- Keeps rain and hose water out of a robot's hull where a gearbox stands over a hole in the deck.
- The deck is a flat painted plate with a 64 mm hole. A 62 mm cup hangs from the gearbox through it.
- The gearbox's flat underside is 92 mm across, on the same axis, and stands 3 mm above the deck. It doesn't turn.
- That underside has screws sunk in 7.5 mm counterbores on a 75 mm circle.
- The gearbox comes off for service and goes back on the same seal.
- Needed: 30 a year.

Nothing moves here, and both faces are flat but not machined as a pair. A soft flat ring suits that better than an O-ring, which would need a groove in a thin deck.

I take closed-cell foam 4.5 mm thick. In the 3 mm gap it is squeezed by a third, enough to follow paint and small steps. The outside is 92 mm, flush with the gearbox. The bore is 66 mm, so the foam stays 1 mm back from the edge of the deck's hole and clear of the cup.

The counterbores reach out to 82.5 mm, which leaves an unbroken band more than 4 mm wide outside them. That band does the sealing. The ring is laser-cut from sheet, with no die to pay for, and stuck to the deck so that it stays put when the gearbox is lifted.

The model, in build123d:

```python
"""Turret seal."""

from functools import cache
from types import SimpleNamespace
from build123d import *

DECK_HOLE = 64
BIG = SimpleNamespace(size=25, ring_d=85, ring_t=10, pcd=75, screw=4, first=0, cup_d=62, length=34, hub_d=42, hub_bore=25, hub_t=4, hub_pcd=33, hub_screws=12,
                      collar_d=48, collar_z=-3.5, spigot=35, wheel_pcd=41.5, bearing="6705", places=(-12.5, 5.5), grams=(205, 65, 150),
                      ratio=100, ratings=(140, 204),  # permitted mean and repeated peak torque
                      teeth=64, face=8, rim=56, wheel_grams=96, worm_at=(38, -8), worm_bearing="688", worm_places=(-30, 25), motor_x=106,
                      cap_screws=[(-13, 0), (13, 0)], cap_screw=4, end=-44, drum=92, seat=-0.5, proud=0)
DRUM_D = BIG.drum
Z = Vector(0, 0, 1)


def disc(d, at=(0, 0)):
    return Sketch([Face(Wire.make_circle(d / 2, Plane((*at, 0))))])


def pad(sketch, way, start, end, mode=Mode.ADD):
    plane = Plane.YZ.offset(start) if way.X else Plane.XZ.offset(-start) if way.Y else Plane.XY.offset(start)
    faces = [plane * f for s in (sketch if isinstance(sketch, list) else [sketch]) for f in s.faces()]
    extrude(faces, amount=end - start, dir=way, mode=mode)


@cache
def make_turret_seal():  # closed-cell foam, squeezed by a third
    with BuildPart() as seal:
        pad(disc(DRUM_D) - disc(DECK_HOLE + 2), Z, 0, 4.5)
    return seal.part


result = make_turret_seal()
```
